Stub axle for one wheel of a sewer crawler. Distances run outwards from the vehicle's centre plane.

- Two 6002 bearings (15 x 32 x 9) at 37–46 and 53–62.
- Two 15 mm lip seals at 63–77; grit and sewage outside, gas inside.
- A 12 mm bore sprocket at 26.6–37, with its chain at 28. On some axles a 12 mm bore bevel gear sits inboard of it. Both share a 4 x 4 x 22 key centred at 24.
- That gear is 19.2 mm long and must drop in between the facing ends of two opposite, mounted axles.
- Wheel mount: bore 15 at 79–125, key 5 x 5 x 25 centred at 94. The wheel's face seats at 125, drawn up by an M8 screw that reaches 11 mm in.
- Torque 16 N m with 1.13 kN of chain pull; 250 N on the wheel at 130.
- 800 a year.

Grit under the seal lips is what wears this axle out, so it is turned from 420 stainless, which can be hardened. The seal land is induction hardened and ground without lead. It measures 14.97 mm, a little under the 15 mm seats, so the outer bearing slides over it unharmed.

A 19 mm collar between the bearings locates both. The inner end is a 12 mm stub that stops 11 mm from the centre plane. Two facing axles thus leave 22 mm for the 19.2 mm gear.

The weakest section is the stub at the end of its keyseat, taken as a 9.5 mm circle. There 16 N m gives 95 MPa in shear, and the chain, 7 mm away, adds about 95 MPa in bending. Together that is 190 MPa. On a driven axle the bevel gear's teeth push with about 820 N, 25 mm away, and with the 16 N m that makes about 300 MPa. About 245 MPa of it is bending, which reverses at every turn. Soft 420 yields at about 345 MPa and endures only about 250 MPa of such bending, so it leaves no margin. The bar must therefore be bought quenched and tempered to at least 800 MPa: it then yields at about 600 MPa, twice the worst stress, and endures about 290 MPa. The seal land is hardened after that. At the wheel's keyseat, 250 N gives 72 MPa. The outer end has an M8 thread 13 mm deep.

The part in CadQuery (millimetres):

```python
"""Axle. The seal land is hardened and ground, a little under the bearing seat so that the bearing passes it."""

import cadquery as cq

PITCH = {2: 0.4, 2.5: 0.45, 3: 0.5, 4: 0.7, 5: 0.8, 6: 1.0, 8: 1.25, 10: 1.5}  # ISO 261 coarse
LEAD_IN = 0.5
AXLE_TAP = 13
SNOUT_END = 77
AXLE_BEARING, AXLE_BEARING_AT, LIP_SEAL = (15, 32, 9), (37, 53), (15, 26, 7)  # 6002
AXLE_IN, AXLE_END, AXLE_STUB_D, AXLE_COLLAR, AXLE_LAND_D = 11, 125, 12, 19, 14.97
STUB_KEY, STUB_KEY_AT, WHEEL_KEY, WHEEL_KEY_AT = (4, 22), 24, (5, 25), 94  # DIN 6885 A


def tap(z, d, depth):
    """A blind thread, with two pitches of drilled hole under it."""
    pitch = PITCH[d]
    end = cq.Workplane("XY", origin=(0, 0, z))
    core = end.circle(round(d - pitch + 0.001, 2 if d < 3 else 1) / 2).extrude(-(depth + 2 * pitch))
    return core.union(end.circle(d / 2).extrude(-depth))


KEY_DEPTH = {3: 1.8, 4: 2.5, 5: 3.0}  # DIN 6885, in the shaft


def key_seat(d, key, z):
    """A keyseat on the -x side of a shaft."""
    return (
        cq.Workplane("YZ", origin=(KEY_DEPTH[key[0]] - d / 2, 0, z))
        .slot2D(key[1] + 0.2, key[0], 90)
        .extrude(-key[0])
    )


AXLE_SEAL_AT = SNOUT_END - 2 * LIP_SEAL[2]

r, stub, land = AXLE_BEARING[0] / 2, AXLE_STUB_D / 2 - 0.01, AXLE_LAND_D / 2
collar = (AXLE_BEARING_AT[0] + AXLE_BEARING[2], AXLE_BEARING_AT[1])

axle = (
    cq.Workplane("XZ")
    .polyline([
        (0, AXLE_IN),
        (stub - LEAD_IN, AXLE_IN),
        (stub, AXLE_IN + LEAD_IN),
        (stub, AXLE_BEARING_AT[0]),
        (r - LEAD_IN, AXLE_BEARING_AT[0]),
        (r, AXLE_BEARING_AT[0] + LEAD_IN),
        (r, collar[0]),
        (AXLE_COLLAR / 2, collar[0]),
        (AXLE_COLLAR / 2, collar[1]),
        (r, collar[1]),
        (r, AXLE_SEAL_AT - 1),
        (land, AXLE_SEAL_AT - 0.5),
        (land, AXLE_END - 1),
        (land - 1, AXLE_END),
        (0, AXLE_END),
    ])
    .close()
    .revolve(360, (0, 0, 0), (0, 1, 0))
    .cut(tap(AXLE_END, 8, AXLE_TAP))
    .cut(key_seat(AXLE_STUB_D, STUB_KEY, STUB_KEY_AT))
    .cut(key_seat(AXLE_BEARING[0], WHEEL_KEY, WHEEL_KEY_AT))
)

result = axle
```
